Current reaches the turning head of a pipe saw through carbon brushes on eight slip rings. This part holds the brushes. Its datum is a point 386.5 mm from the head's axis, on the rear face of a fixed steel plate.

- Rings: mean radii from 348 to 425 mm in steps of 11 mm; running faces 65 mm in front of the datum.
- Brush cartridges: nine, 16 mm thick, with 19 mm caps at the rear. Two run on the outermost ring, one on each of the others.
- Voltage: up to 400 V. Caps need 10 mm of air between them.
- Plate: 20 mm thick, with a window 113 mm along the radius and 121 mm across it.
- Wall behind the plate: 10 mm thick, with an opening of 118 × 158 mm.
- Carbon dust settles here; brushes are changed from the rear.
- One per machine, 60 machines a year.

The rings are 11 mm apart, but a brush cap is 19 mm wide, so the brushes cannot stand in one line. I spread them over four rows, 28 mm apart, each hole still on its ring's radius. The closest caps are then 10.5 mm apart.

The holder has to insulate 400 V and take fine threads, so it is milled from phenolic laminate. For 60 a year a moulding tool would not pay.

The body, 112 × 120 mm, fills the plate's window with 0.5 mm of play on each side. It reaches 40 mm forward, which leaves 25 mm to the rings. At the rear an 8 mm flange, 152 mm long, laps the plate by 15.5 mm at both ends and takes two M6 screws. It fits inside the wall's opening, so the block comes out rearward.

Each reamed hole guides its cartridge over 48 mm. An M4 set screw from the side holds it.

CAD program (CadQuery, mm):

```python
"""Brush block."""

import cadquery as cq

SLIP_RADII = [348 + 11 * k for k in range(8)]
BRUSH_R = sum(SLIP_RADII) / len(SLIP_RADII)
BRUSH_D = 16
BRUSH_BLOCK = (112, 120)
BRUSH_HOLES = 136
BRUSH_FLANGE_T = 8
BRUSH_BLOCK_H = 40
BRUSH_SET_Z = 30
BRUSH_SET_L = 18
BRUSH_PITCH = 28  # four rows leave 10 of air and creepage from cap to cap
BRUSH_CORNER = 8
BRUSH_ROWS = [BRUSH_PITCH * row for row in (-0.5, 1.5, 0.5, -1.5, 1.5, -0.5, 0.5, -1.5, 1.5)]  # two brushes run on the earth ring
BRUSHES = [((r * r - y * y) ** 0.5 - BRUSH_R, y) for r, y in zip(SLIP_RADII + SLIP_RADII[-1:], BRUSH_ROWS)]
METRIC = {4: (0.7, 4.5, 7, 3, 7, 3.2), 5: (0.8, 5.5, 8.5, 4, 8, 4.7), 6: (1, 6.6, 10, 5, 10, 5.2), 8: (1.25, 9, 13, 6, 13, 6.8),
          10: (1.5, 11, 16, 8, 16, 8.4), 12: (1.75, 13.5, 18, 10, 18, 10.8), 16: (2, 17.5, 24, 14, 24, 14.8),
          20: (2.5, 22, 30, 17, 30, 18), 24: (3, 26, 36, 19, 36, 21.5)}
CLEAR = {d: row[1] for d, row in METRIC.items()}
UP = (0, 0, 1)


def pair(w, h):
    return [(-w / 2, -h / 2), (w / 2, h / 2)]


BRUSH_SETS = [cq.Plane((x, y, BRUSH_SET_Z), UP, (0, y, 0) if abs(y) > BRUSH_PITCH else (x, 0, 0)) for x, y in BRUSHES]


# z = 0 is the mounting plate's rear face
flange = (
    cq.Workplane("XY", origin=(0, 0, -BRUSH_FLANGE_T))
    .rect(BRUSH_BLOCK[0], BRUSH_HOLES + 16)
    .extrude(BRUSH_FLANGE_T)
    .edges("|Z")
    .fillet(BRUSH_CORNER)
)
block = (
    cq.Workplane("XY")
    .rect(*BRUSH_BLOCK)
    .extrude(BRUSH_BLOCK_H)
    .edges("|Z")
    .fillet(BRUSH_CORNER)
    .union(flange)
)

rear = cq.Workplane("XY", origin=(0, 0, -BRUSH_FLANGE_T))
block = block.cut(rear.pushPoints(BRUSHES).circle(BRUSH_D / 2).extrude(BRUSH_FLANGE_T + BRUSH_BLOCK_H))

for on in BRUSH_SETS:  # a set screw holds each cartridge
    thread = cq.Workplane(on).circle(4 / 2).extrude(BRUSH_SET_L)
    access = (
        cq.Workplane(on)
        .workplane(offset=BRUSH_SET_L)
        .circle(CLEAR[4] / 2)
        .extrude(BRUSH_BLOCK[0] / 2 - BRUSH_SET_L)
    )
    block = block.cut(thread).cut(access)

block = block.cut(rear.pushPoints(pair(0, BRUSH_HOLES)).circle(CLEAR[6] / 2).extrude(BRUSH_FLANGE_T))

result = block
```
